At the far end of a two-row battery the current changes rows. Design the conductor that carries it over the middle partition; each battery has one, 500,000 a year.

All lugs stand in one straight line that crosses the partition at right angles. Measured along it from the partition's middle:
- four negative lugs, 1.4 mm thick, at 4, 11.5, 19 and 26.5 mm on one side;
- three positive lugs, 2.3 mm thick, at 7.75, 15.25 and 22.75 mm on the other.

The lugs are lead, 5 mm wide across the line, and end 82.2 mm above the cell floor. The partition is 1.1 mm thick and 85.5 mm high, and may not be cut. Side walls are 30 mm from its middle, the end wall 6.5 mm from the line. A cover pocket with its ceiling at 89 mm will be filled with epoxy round the crossing. Inside, at the ceiling, it measures 10.1 mm along the line and 8.9 mm across it; its walls reach down to 83.5 mm.

Expect 20 A for minutes and 70 A for 5 s. Welding is not available.

Since the lugs are in line, so is the strap: one straight bar, 55.9 mm long and 8 mm wide, with an arch at its middle where it meets the partition. It is cast on all seven lugs at once, in lead with 2% tin.

The bar is 2.5 mm thick and takes in 1.7 mm of each lug. It ends 2 mm from the side walls and runs 2.5 mm from the end wall.

The archway is 2.6 mm wide at the bar and 2.0 mm at its top, 0.6 mm above the partition. The nearest lug begins 3.3 mm from the partition's middle, so 2 mm of lead remains between it and the opening.

Over the partition the crown has about 17 mm², which 70 A warms by some 12 K in 5 s. It tops out at 88.5 mm, 0.5 mm under the pocket's ceiling. All sides have 3° of draft.

The part in CadQuery (millimetres):

```python
"""Far strap.

The origin lies on the line of lugs, at the partition's middle and the bar's underside, 80.5 mm above the cell floor.
PLATE_Z, LUG_TOP, STRAP_Z and ARCH_Z count from the case's underside, 2 mm below that floor.
"""

import cadquery as cq

WIDTH = 65
BREAK = 0.4
WALL = 2.5
PARTITION = 1
PITCH_X = (WIDTH - 2 * WALL + PARTITION) / 2
PLATE_H = 74
PLATE_Z = 4
POSITIVE_T, NEGATIVE_T, OVERPASTE = 2.5, 1.6, 0.1
FRAME = 1.2
GRID_DRAFT = 5
LUG_W = 5
LUG_TOP = 84.2
MAT_FITTED = 1.7
STEP = (POSITIVE_T + NEGATIVE_T) / 2 + MAT_FITTED
POSITIVES, NEGATIVES = [k * STEP for k in (-2, 0, 2)], [k * STEP for k in (-3, -1, 1, 3)]
STRAP_Z, STRAP_T, STRAP_W, STRAP_L, STRAP_R, STRAP_DRAFT = 82.5, 2.5, 8, 25.4, 0.6, 3
ARCH_GAP, ARCH_LEG, ARCH_Z, ARCH_T = 2.6, 3, 88.1, 2.4


def lug(thickness):
    """A lug standing in the strap, with draft from its middle plane."""
    foot = PLATE_Z + PLATE_H - FRAME / 2
    return (
        cq.Workplane("XZ", origin=(0, 0, foot - STRAP_Z))
        .rect(LUG_W, LUG_TOP - foot, centered=(True, False))
        .extrude(thickness / 2 - OVERPASTE, taper=GRID_DRAFT)
        .mirror("XZ", (0, 0, 0), union=True)
    )


def archway():
    """The room under a link, through which the partition passes along x."""
    height = ARCH_Z - STRAP_Z
    section = (
        cq.Sketch()
        .trapezoid(ARCH_GAP, height, 90 - STRAP_DRAFT)
        .vertices(">Y")
        .fillet(BREAK)
    )
    return (
        cq.Workplane("YZ", origin=(-STRAP_W / 2, 0, height / 2))
        .placeSketch(section)
        .extrude(STRAP_W)
    )


def straps(tie):
    """One bar cast round both rows of lugs; tie is the distance between the rows' middles."""
    plan = cq.Sketch().rect(STRAP_W, tie + STRAP_L).vertices().fillet(STRAP_R)
    return cq.Workplane("XY").placeSketch(plan).extrude(STRAP_T, taper=STRAP_DRAFT)


tie = PITCH_X

casting = (
    cq.Workplane("XY")
    .rect(STRAP_W, ARCH_GAP + 2 * ARCH_LEG)
    .extrude(ARCH_Z + ARCH_T - STRAP_Z, taper=STRAP_DRAFT)
    .faces(">Z")
    .edges()
    .fillet(STRAP_R)
    .union(straps(tie))
    .cut(archway())
)

for y in NEGATIVES:
    casting = casting.cut(lug(NEGATIVE_T).translate((0, y - tie / 2, 0)))
for y in POSITIVES:
    casting = casting.cut(lug(POSITIVE_T).translate((0, y + tie / 2, 0)))

result = casting
```
